This plunger tells a switch on a glove whether the finger is bent. Measure from its axis, x forward, with the finger straight.

A plastic anchor stands in front with its face at x = 7.6. As the finger bends, the anchor moves away and tilts by some 30 degrees, and the plunger follows it out by 4.2 mm. A finger lifted back pushes it in by up to 3 mm, where a stop waits at x = -16. The housing offers a 3.6 mm bore from x = -5 to 0.5, and behind it a chamber 5.8 mm square.

The plunger carries a gold-plated ring, 5.3 mm outside, 2.6 mm bore and 0.3 mm thick, with its rear face at x = -9.8. At the end of the 4.2 mm its front meets two brass contacts, 0.3 mm thick, which lie on the chamber's front wall and leave 3.9 mm between them for the plunger. The ring must never shift, and its front must stay clean. A spring of 3.5 mm outside and 0.3 mm wire pushes from behind with 1.3 N, its front end at x = -10.8; when the plunger is 4.2 mm out, 0.4 N is left. No grease. 100,000 a year.

Sliding dry in plastic with 1.3 N behind it, and barely 0.4 N where the ring meets the contacts, the plunger has to run freely, which suits POM. It is moulded through the ring: the melt fills the 2.6 mm bore and locks the ring between shank and collar. The mould's steel covers the ring's contact face and keeps it clean.

The shank tapers from 3.5 to 3.2 mm for draft and runs in the 3.6 mm bore. Behind the ring, a collar of 5.6 mm and 3.2 mm length runs in the chamber. These two bearings keep the plunger straight when the tilted anchor pushes it sideways. Its nose is rounded by 1.4 mm, so it slides on the anchor's face instead of digging in.

A cup 2.2 mm deep in the collar's rear takes the spring, round a 1.8 mm peg. The collar ends at x = -13, which leaves exactly the 3 mm to the stop. The gate is on the peg's end, where its mark touches nothing.

CAD program (CadQuery, mm):

```python
"""Stem. Its round nose bears on the anchor. It is moulded through the bridge (the gold-plated ring), which lies shut in between shank and collar. The origin is 6 mm under the stem's axis."""

import math
import cadquery as cq

DRAFT = 1
TAPER = math.tan(math.radians(DRAFT))
SENSOR_FRONT = -3.5
STEM_H = 6
ANCHOR_REAR = 7.5
STEM_D = 3.4
STEM_NOSE = 1.4
STEM_TRAVEL = 4.2
SENSOR_WALL = 1.5
COLLAR_D, COLLAR_L, CUP_D, CUP_L, PEG_D = 5.6, 3.2, 3.9, 2.2, 1.8  # the collar is the stem's rear bearing; its cup takes the spring, round a peg
STRIP_T = 0.3
BRIDGE_BORE = 2.6
CHAMBER_FRONT = SENSOR_FRONT - SENSOR_WALL
BRIDGE_X = CHAMBER_FRONT - 2 * STRIP_T - STEM_TRAVEL  # its rear face, which lies on the collar
CUP_X = BRIDGE_X - COLLAR_L + CUP_L
STEM_TIP = ANCHOR_REAR + STEM_H * TAPER  # its round nose touches the anchor

rear, seat, nose = BRIDGE_X - COLLAR_L, BRIDGE_BORE / 2, STEM_D / 2
half = (
    cq.Sketch()
    .polygon([
        (STEM_TIP, 0), (STEM_TIP, nose - 0.08), (BRIDGE_X + STRIP_T, nose + 0.04), (BRIDGE_X + STRIP_T, seat), (BRIDGE_X, seat),
        (BRIDGE_X, COLLAR_D / 2 - 0.04), (rear, COLLAR_D / 2), (rear, CUP_D / 2), (CUP_X, CUP_D / 2 - 0.05),
        (CUP_X, PEG_D / 2 + 0.05), (rear, PEG_D / 2), (rear, 0), (STEM_TIP, 0),
    ])
    .vertices(cq.selectors.NearestToPointSelector((STEM_TIP, nose, 0)))
    .fillet(STEM_NOSE)
    .reset()
)
stem = (
    cq.Workplane("XY", origin=(0, 0, STEM_H))
    .placeSketch(half)
    .revolve(360, (0, 0, 0), (1, 0, 0))
)

result = stem
```
